- Contact pin in the charging port of a pool robot. Two are fitted, 9 mm apart.
- Datum: the bottom of the port, a recess 8 mm deep in the end cap of a sealed pod.
- The charger's plug fits round pins of 2.5 mm. They must not stand out of the recess.
- The cap is 2.5 mm thick behind the datum, with 2.56 mm holes. Behind it is a well, 3 mm deep, filled with epoxy after fitting. A wire is joined on beyond that.
- 1.5 A at 8.4 V, for several hours.
- A soft plug closes the port in the pool and pushes on the pins. Some water may still get in, at up to 0.025 MPa. None may pass into the pod.
- 100,000 a year.

The charger fixes the 2.5 mm diameter; what remains is to carry 1.5 A, stay bright and not leak.

- Brass conducts well and heads easily from wire. One micron of gold over 3 microns of nickel protects it if pool water gets into the port. Without the nickel, zinc and copper would creep through the gold, and water would reach the brass through its pores.
- The current density is 1.5 A on 4.9 mm², or 0.3 A/mm², so heating is slight.
- A collar, 4.5 mm wide and 1.2 mm high, seats on the port's bottom from the wet side. Water and plug both press it home, so the epoxy isn't pushed out.
- Beyond the collar the contact end is 5.3 mm long. It stops 1.5 mm inside the port's mouth, out of reach of a flat metal surface. A coin on edge can still touch both pins, but a diode in the pod keeps the battery from discharging through them.
- The inner shank is 7.5 mm long: 2.5 mm through the wall, 3 mm in epoxy, and 2 mm for the wire.
- With 9 mm between centres, the two collars stay 4.5 mm apart.

CAD program (FreeCAD, mm):

```python
"""Charge pin."""

import FreeCAD as App
import Part
from FreeCAD import Vector

CHARGE_PIN = (2.5, 7.5, 4.5, 1.2, 5.3)  # shank, its length, collar, its height, nose


def headed_pin(shank, length, head, height, nose):
    """With a nose, the head is a collar. It lies on the wet side, so water and plug press it onto its seat."""
    r, end = shank / 2, height + nose

    pin = Part.makeCylinder(r, length + end, Vector(0, 0, -length))
    tips = [e for e in pin.Edges
            if e.CenterOfMass.z < -length + 0.01 or (nose and e.CenterOfMass.z > end - 0.01)]
    pin = pin.makeChamfer(0.3, tips)

    collar = Part.makeCylinder(head / 2, height)
    rim = [e for e in collar.Edges if e.CenterOfMass.z > height - 0.01]
    collar = collar.makeFillet(0.5, rim)

    return pin.fuse(collar).removeSplitter()


def make_charge_pin():
    return headed_pin(*CHARGE_PIN)


result = make_charge_pin()
Part.show(result)
```
